A lever at one end of this part turns two cranks that lift the blades of a switch. Distances run from the lever's outer face. The lever is 6 mm thick; bearings 3 mm wide start at 64 and 232.6 mm, and cranks 3 mm thick at 142.7 and 227.7 mm. A 1.5 mm washer lies against the first bearing's inner side, and the part must be kept from sliding out toward the lever there. The second crank bears against the other bearing through another 1.5 mm washer and stops it the other way. With a blade stuck and 300 N on the handle, 155 mm from its pivot, the handle's 18 mm crank and a rod load the lever with 2.6 kN at 53 mm radius, and with more near the ends of travel, where that crank and the rod come almost into line: 13.7 kN with the blades shut, 11° short of it. Lever and cranks must never slip. 3,000 a year are wanted.

The overhang decides the diameter. From lever to first bearing is 62.5 mm, so 2.6 kN bends the bar with 163 Nm and twists it with 138 Nm. At 15 mm diameter that would be 490 MPa in bending and 208 MPa in shear, together about 608 MPa in the plain bar. S355 yields at 355 MPa, so that bar would stay bent. At 20 mm it would be 257 MPa. But a stuck blade is still shut, and there 13.7 kN bends the bar with 856 Nm and twists it with 726 Nm. That would be about 1,350 MPa at 20 mm. The bar is therefore 32 mm thick, which keeps the stress at the first bearing at 330 MPa even then; S355 of that thickness yields at 345 MPa.

The thick bar asks changes of its neighbours' designers. Lever, cranks and bearings need 32.25 mm bores, lever and cranks 46 mm hubs, and the bearings 48 mm eyes. The washers become 32 x 45 x 1.5 mm and the split pin 2 x 40 mm. The bearings must hold the axis 28 mm above the base instead of 16 mm, and 8 mm nearer the blades' hinges. That leaves 8.8 mm to the insulators and 9.6 mm to the live hinge posts. The bearings' screws move from 27 to 44 mm apart, so that a driver still passes the bar, on feet 59 mm wide; the base's holes move with them. The links become 107 mm long instead of 121 mm, and the rod 10 mm shorter.

The handle's crank, the rod, the links, the crossbar and their pins have to be checked for 13.7 kN at the lever too, and the first bearing and its screws for the 18.8 kN that this puts on them. The split pin's hole beside the bearing raises the stress, the links' push bends the bar at the cranks as well, which the sum above leaves out, and the load grows near the end of travel, so all three have to be tested.

Lever and cranks are welded on, so they can't slip, and S355 welds well. A plain bar then suffices: bright stock, smooth and round enough to run in the bearings as it comes, sawn to 243 mm. It starts 2 mm inside the lever's outer face to leave a recess for a plug weld, and ends 9.4 mm beyond the second bearing.

One 2 mm cross hole, 69.7 mm from the datum, takes a split pin just inside the washer. It is drilled from both sides, as so thin a drill hardly stays straight through 32 mm. The bar is zinc plated after welding.

CAD program (CadQuery, mm):

```python
"""Shaft, along z from its end in the lever: z = 0 lies 2 mm inside the lever's outer face.

The X constants count from the middle of the switch.
"""

import cadquery as cq

STEEL_T = 3
LEVER_T = 6
PLAY = 0.2
SUPPORT_WASHER_T = 1.5
WELD_SINK = 2  # depth of the plug welds
PITCH = 85
POLES = (-PITCH, 0, PITCH)
BLADE_T = 4
LUG_X = -BLADE_T / 2 - STEEL_T
SHAFT_D = 32  # for 13.7 kN on the overhung lever, blades shut
SHAFT_END = 58
LINK_XS = [x + LUG_X + PITCH / 2 for x in POLES[:2]]
CRANK_XS = [x + STEEL_T + PLAY for x in LINK_XS]
BRACKET_XS = (-123, CRANK_XS[1] + STEEL_T + SUPPORT_WASHER_T + 2 * PLAY)
KEEPER_D = 2
KEEPER_X = BRACKET_XS[0] + STEEL_T + SUPPORT_WASHER_T + KEEPER_D / 2 + PLAY
DRIVE_X = -184
SHAFT_START = DRIVE_X - LEVER_T / 2 + WELD_SINK

keeper_hole = (
    cq.Workplane("YZ", origin=(0, 0, KEEPER_X - SHAFT_START))
    .circle(KEEPER_D / 2)
    .extrude(SHAFT_D, both=True)
)

shaft = (
    cq.Workplane("XY")
    .circle(SHAFT_D / 2)
    .extrude(SHAFT_END - SHAFT_START)
    .cut(keeper_hole)
)

result = shaft
```
